This part is the rim round the mouths of a delivery robot's two cabins, behind two sliding doors. Datum: floor under the robot's middle, x right, y rear, z up, in mm.

Cabin liners end inside it: outside 330.3 wide, 245.3 and 325.3 high, centred at z = 419.5 and 763.5, with 3 mm walls. Goods must not roll out. Screws come from behind at x = ±105, y = −199, z = 288.5, 586.5 and 948.5. Door gear passes in front, back to y = −214.5.

The doors hang on steel legs, 3 thick and 70 high, that run rearward past your part. The upper door's legs start at x = ±195 and their middles travel from z = 640 to 360; the lower door's start at ±183 and travel from 537 to 777. The legs are straight only from y = −165 rearward; at y = −172 their bends bring them up to 0.5 mm nearer the middle. Side skins bring a tongue, x = 204 to 205.45, from y = −168.5 rearward. A camera 90 wide looks out above z = 930. The floor plate under your part has its top at z = 278; the cap's edge lies at z = 942.5 over the jambs, and its inside at z = 963 over the rim. Indoor use, 3,000 a year.

One moulding can join both rims, the jambs and the screw bosses, so I use white ABS with 3 mm walls, open to the rear. Its front face lies at y = −212, which leaves 2.5 mm to the door gear.

Each mouth starts 8 mm above the liner's floor: that lip stops rolling goods. Ledges above and below carry the liner's edge.

Flat jambs at both sides have one slot for each door leg. The slots are 6 wide for 3 mm legs, and as long as travel and leg together plus 6, so a leg has 3 mm at each end and, where it is straight, 1.5 at each side. Its bend still runs through the jamb, which leaves 1.0 mm at the tightest place, on the inner side of the lower door's leg. The slots for the two doors lie 12 mm apart, which leaves 6 mm of jamb between them where they overlap. Behind each jamb two lips form a groove 1.75 wide for the skin's tongue. The top edge has a notch 94 wide for the camera.

CAD program (CadQuery, mm):

```python
"""Cabin frame. The rim of both cabins, with a jamb at each side through whose slots the doors are carried."""

import math
import cadquery as cq

WIDTH, DEPTH, HEIGHT = 420, 490, 1000
TOWER_W = 414
CORNER_R = 80
WALL = 3
DRAFT = 1
LONG_DRAFT = 0.6  # on deep faces that must look level
SEAM = 1
SIDE = TOWER_W / 2
FLAT_X = SIDE - CORNER_R  # where the flat front runs into the corners
TRAY_TOP = 277.5
JAMB_Y, NOSE_Y, NOSE_R, FRAME_TOP = -172, -212, 50, 957
UPPER_TRAVEL = 280
LOWER_TRAVEL = 240
CAP_LOW = 942
SKIN_LOW = TRAY_TOP + SEAM
SKIN_TOP = CAP_LOW - SEAM / 2
EYE_W = 90
EYE_H = 25
CABIN_D, CABIN_W, CABIN_R = 409, 320, 22
LOWER_CABIN, UPPER_CABIN = (302, 235), (606, 315)  # floor and height
CABIN_LIP = 8  # keeps the goods from rolling and sliding out
CABIN_FLARE = CABIN_D / 2 * math.tan(math.radians(LONG_DRAFT))
FLOOR_Z = 278
DIVIDER_Z, ROOF_Z = 597, 938  # top of the divider, underside of the roof
FLANGE_HOLE = 10.5
FRAME_BOSS_X, FRAME_BOSS_Y = 105, -199
UPRIGHT = 20
UPRIGHT_X = 180
PLATE_X = UPRIGHT_X - UPRIGHT / 2  # outer face of the side plates
BAND_H = 70
BAND_T = 3
UPPER_BAND_Z, LOWER_BAND_Z = 640, 537
RAIL_H = 13  # miniature rail 12: rail's foot to carriage's top
LOWER_LEG_X, UPPER_LEG_X = PLATE_X + RAIL_H, 195  # inner faces of the bands' legs
SLOT_W = BAND_T + 3
LARGE_BOSS = (7.6, 2.8)
RIGHT = (1, 0, 0)
AFT = (0, 1, 0)
BOTH = (-1, 1)


def tan(degrees):
    return math.tan(math.radians(degrees))


def facing(x, y, z):
    """A workplane through a point that looks aft; its x is the robot's x."""
    return cq.Workplane(cq.Plane((x, y, z), RIGHT, AFT))


FRAME_SEATS = [(s * FRAME_BOSS_X, FRAME_BOSS_Y, z) for z in (FLOOR_Z + FLANGE_HOLE, DIVIDER_Z - FLANGE_HOLE, ROOF_Z + FLANGE_HOLE) for s in BOTH]


def ahead_of(y):
    return cq.Workplane("XY").box(2 * WIDTH, DEPTH, 2 * HEIGHT, centered=(True, False, False)).translate((0, y - DEPTH, 0))


def bosses(body, seats, size, length, deep):
    """Adds drafted screw bosses that reach from their seats back to a wall, and cores their pilots."""
    outside, pilot = size
    for x, y, z in seats:
        post = cq.Solid.makeCone(outside / 2 + length * tan(DRAFT), outside / 2, length, cq.Vector(x, y - length, z), cq.Vector(*AFT))
        core = cq.Solid.makeCone(pilot / 2 - deep * tan(LONG_DRAFT), pilot / 2, deep, cq.Vector(x, y - deep, z), cq.Vector(*AFT))
        body = body.union(cq.Workplane(obj=post)).cut(cq.Workplane(obj=core))
    return body


def nose(inset, z0, z1):
    """The plan of the cabin frame, which stands out between the jambs behind the doors."""
    return (
        cq.Workplane("XY", origin=(0, 0, z0))
        .rect(2 * (FLAT_X + NOSE_R - inset), -2 * (NOSE_Y + inset))
        .extrude(z1 - z0)
        .edges("|Z")
        .fillet(NOSE_R - inset)
    )


low = FLOOR_Z + SEAM / 2
jambs = (
    cq.Workplane("XY")
    .box(2 * SIDE, WALL, SKIN_TOP - SKIN_LOW, centered=(True, False, False))
    .translate((0, JAMB_Y, SKIN_LOW))
)
frame = nose(0, low, FRAME_TOP).intersect(ahead_of(JAMB_Y + WALL)).union(jambs).cut(nose(WALL, 0, HEIGHT))

for s in BOTH:
    for x in (SIDE, SIDE - WALL - 0.15):  # two lips make a groove for the side skin's tongue
        lip = [(s * x, JAMB_Y + WALL), (s * (x - 0.1), JAMB_Y + 8), (s * (x - 1.3), JAMB_Y + 8), (s * (x - 1.4), JAMB_Y + WALL)]
        frame = frame.union(cq.Workplane("XY", origin=(0, 0, SKIN_LOW)).polyline(lip).close().extrude(SKIN_TOP - SKIN_LOW))
    for x, z, travel in ((UPPER_LEG_X, UPPER_BAND_Z, -UPPER_TRAVEL), (LOWER_LEG_X, LOWER_BAND_Z, LOWER_TRAVEL)):
        middle = facing(s * (x + BAND_T / 2), JAMB_Y, z + travel / 2)
        frame = frame.cut(middle.rect(SLOT_W, abs(travel) + BAND_H + 6).extrude(WALL).edges("|Y").fillet(2))

for floor, height in (LOWER_CABIN, UPPER_CABIN):
    mouth, z = height + 2 * CABIN_FLARE, floor + height / 2
    opening = cq.Sketch().rect(CABIN_W + 2 * CABIN_FLARE, mouth - CABIN_LIP).vertices().fillet(CABIN_R).reset()
    frame = frame.cut(facing(0, NOSE_Y, z + CABIN_LIP / 2).placeSketch(opening).extrude(30, taper=DRAFT))
    for s in BOTH:  # ledges that carry the liner's mouth
        ledge = facing(0, NOSE_Y + WALL, z + s * (mouth / 2 + WALL + 1)).rect(180, 1.8).extrude(6, taper=DRAFT)
        frame = frame.union(ledge)

frame = bosses(frame, FRAME_SEATS, LARGE_BOSS, 11, 10)
eye = facing(0, NOSE_Y, FRAME_TOP).rect(EYE_W + 4, 2 * EYE_H + 5).extrude(WALL).edges("|Y").fillet(10)
frame = frame.cut(eye)  # for the depth camera

result = frame
```
